At the inner end of a drone's removable wing, one rib passes lift to a sliding 29.95 mm joiner tube and stops the wing from twisting on it. From the joiner's axis along the chord, forward positive, an 8 mm steel dowel sits at +172, a cable plug with an 8 mm body at -58, and two 3 mm spars end at +140 and -92 with tenons 12 and 8 mm high. The wing's section is symmetric, from +215 to -207, and up to 47 mm high inside its bonded skins. In a 6 g turn the joiner presses with 0.8 kN and the dowel with 0.2 kN. The wing is drawn off and refitted in the field; 100 ribs a year.

Two holes do the precise work: the joiner must slide without rattling, and the dowel must stay put. The outline is laser cut from 6 mm 7075-T6 sheet. The joiner's hole is then bored to 30.02 mm, with a 1 mm chamfer to lead the tube in, and the dowel's hole is reamed to 7.97 mm for a press fit.

Strength is no issue: the chamfer leaves 5 mm of the bore to bear, and 800 N on 30 x 5 mm is 5.3 MPa. The thickness gives the dowel 6 mm of grip and the skins a bonding edge.

Mortises take both spar tenons, so the frame locates itself before bonding. They are 0.3 mm higher than the tenons. An 8.2 mm hole receives the cable plug. Two 28 mm holes between joiner and front spar save mass. The rib stops short of the section's nose and tail, where there is little height to support.

The model, in FreeCAD:

```python
"""Root rib, flat in XY. X runs forward from the aircraft's tail, with the joiner's axis at X = 1238, and Y runs up from the chord.
Z = 0 is the outboard face; the joiner enters at the inboard face, Z = 6.
"""

import math
import FreeCAD as App
import Part
from FreeCAD import Vector

BOND = 0.15
JOINER_X = 1238
RIB_HOLE_D = 8.2
LEAD_IN = 1
WING_ROWS = ((135, 1456, 1032, 51), (925, 1068, 888, 22))  # span, leading edge, trailing edge, thickness
EDGE, SKIN = 1.4, 1.8  # trailing edge; wing skin
ROOT_Y = WING_ROWS[0][0]
WING_TIP_Y = WING_ROWS[1][0]
SPAR_T, FRONT_SPAR, REAR_SPAR = 3, 0.18, 0.73  # shares of the chord
TENON = {FRONT_SPAR: 12, REAR_SPAR: 8}  # height of the tenons between each spar and the ribs
JOINER_D = 30
INCIDENCE_X = 1410
PRESSED_D = 7.97


def foil(share, thickness):
    """Half the thickness of the symmetric NACA four-digit section at that share of the chord."""
    return 5 * thickness * (0.2969 * share ** 0.5 - 0.126 * share - 0.3516 * share ** 2 + 0.2843 * share ** 3 - 0.1036 * share ** 4) + EDGE / 2 * share


SHARES = [(k / 14) ** 2 for k in range(15)]  # close together at the nose


def wing_row(y):
    root, tip = WING_ROWS
    return [a + (b - a) * (y - root[0]) / (tip[0] - root[0]) for a, b in zip(root, tip)]


def wing_point(share, y, inset):
    """A point of the wing's upper face, that far inside it."""
    def at(u, span):
        _, lead, trail, thickness = wing_row(span)
        return Vector(lead + (trail - lead) * u, span, foil(u, thickness))
    n = (at(share + 1e-6, y) - at(share, y)).cross(at(share, y) - at(share, y + 1))
    n.normalize()
    return at(share, y) - Vector(n.x, 0, n.z) * (inset / (n.x ** 2 + n.z ** 2))


def headroom(x, y):
    """Half the height inside the wing's skins."""
    low, high = 0.0, 1.0
    for _ in range(24):
        middle = (low + high) / 2
        if wing_point(middle, y, SKIN + BOND).x > x:
            low = middle
        else:
            high = middle
    return wing_point(low, y, SKIN + BOND).z


def spar_x(share, y):
    _, lead, trail, _ = wing_row(y)
    return lead + (trail - lead) * share


def spar_angle(share):
    return math.atan2(spar_x(share, ROOT_Y) - spar_x(share, WING_TIP_Y), WING_TIP_Y - ROOT_Y)


def spar_face(share, y, way):
    """The station of a spar's front (1) or rear (-1) face."""
    return spar_x(share, y) + way * SPAR_T / 2 / math.cos(spar_angle(share))


y, t, cable = 135, 6, 1180  # span, thickness, station of the cable hole
xs = [spar_x(0.025 + 0.885 * u, y + t) for u in SHARES]
top = [(x, min(headroom(x, y), headroom(x, y + t))) for x in xs]

upper = Part.BSplineCurve()
upper.interpolate([Vector(x, h, 0) for x, h in top])
lower = Part.BSplineCurve()
lower.interpolate([Vector(x, -h, 0) for x, h in top])
nose, tail = [Part.LineSegment(Vector(x, h, 0), Vector(x, -h, 0)) for x, h in (top[0], top[-1])]
outline = Part.Wire([curve.toShape() for curve in (upper, tail, lower, nose)])
part = Part.Face(outline).extrude(Vector(0, 0, t))

cuts = []
for share in (FRONT_SPAR, REAR_SPAR):
    near, far = sorted((spar_face(share, y, 1), spar_face(share, y + t, -1)))
    length, height = far - near + 0.4, TENON[share] + 0.3
    cuts.append(Part.makeBox(length, height, t, Vector((near + far - length) / 2, -height / 2, 0)))

holes = [(cable, RIB_HOLE_D), (JOINER_X, JOINER_D + 0.02), (INCIDENCE_X, PRESSED_D)]
for x, d in holes + [(1335, 28), (1290, 28)]:
    cuts.append(Part.makeCylinder(d / 2, t, Vector(x, 0, 0)))
part = part.cut(cuts)

joiner_rim = [e for e in part.Edges
              if isinstance(e.Curve, Part.Circle) and e.Curve.Radius > JOINER_D / 2 and e.CenterOfMass.z > t / 2]
result = part.makeChamfer(LEAD_IN, joiner_rim)
Part.show(result)
```
